Two sealed 50 x 65 x 7 ball bearings carry the spindle of a rotary table. They sit one above the other in a 65 mm bore. Something must hold their outer rings apart, nominally by 3 mm, while a nut pulls the inner rings together for preload.

The spindle rests on the upper bearing, so this gap also sets the height of a worm wheel. The wheel's middle must lie level with its worm within 0.03 mm, although bearings and housings vary by more than that and the preload lowers the spindle by about 0.07 mm.

The seals reach out to 60.35 mm diameter, and nothing may touch them or the inner rings. The part carries 890 N of payload plus 500 N of preload, and the clamp that holds the stack down may add 10 kN. We need 300 a year.

No fixed thickness can hold 0.03 mm through that chain of parts, so the ring is made to be ground. It is turned from steel tube and parted off. Then it is ground to the height measured for its own table, with the two bearings gauged under preload, and kept with them.

The program draws the ring as ground, at the nominal 3 mm. A blank of that height would be too thin to grind. The preload's 0.07 mm alone calls for 3.07 mm, and two bearings each 0.12 mm under width, which their normal tolerance allows, bring that to 3.31 mm before the housing's own error. So the blanks are parted off at 3.5 mm, never less, which leaves 0.19 mm for that error and for cleaning up both faces. Their edges are broken to 0.3 mm again after grinding.

The 60.5 mm bore stays outside the seals. The 64.85 mm outside slides into the housing without locating there, since the bearings do that. Between the 0.3 mm broken edges about 310 mm² of face remains, so 11.4 kN presses at 37 MPa, light for steel.

Both faces must be parallel within 0.01 mm, or the upper bearing would sit tilted and the wheel would wobble.

CAD program (FreeCAD, mm):

```python
"""Outer spacer."""

import math
import FreeCAD as App
import Part
from FreeCAD import Vector


def ring_profile(bore, outside, height, edge):
    """Turned profiles list their corners as (radius, height), or (radius, height, chamfer)."""
    return [(bore / 2, 0, edge), (outside / 2, 0, edge), (outside / 2, height, edge), (bore / 2, height, edge)]


EDGE = 0.3  # broken edges
MAIN_D = 65
LEDGE_D = 60.5  # the spacer's bore: it touches the outer rings only
SPACER_D = MAIN_D - 0.15
SPACER_H = 3  # nominal; parted off at 3.5 or more, and ground to suit each table: with the bearings preloaded, it brings the wheel's throat level with the worm within 0.03
OUTER_SPACER_PROFILE = ring_profile(LEDGE_D, SPACER_D, SPACER_H, EDGE)


def chamfered(profile):
    """The points of a profile; a corner (a, b, c) is chamfered by c."""
    points = []
    for k, corner in enumerate(profile):
        if len(corner) == 2:
            points.append(corner)
            continue
        for other in (profile[k - 1], profile[(k + 1) % len(profile)]):
            share = corner[2] / math.dist(corner[:2], other[:2])
            points.append(tuple(a + (b - a) * share for a, b in zip(corner[:2], other)))
    return points


points = [Vector(r, 0, z) for r, z in chamfered(OUTER_SPACER_PROFILE)]
face = Part.Face(Part.makePolygon(points + points[:1]))
spacer = face.revolve(Vector(0, 0, 0), Vector(0, 0, 1), 360)

result = spacer
Part.show(result)
```
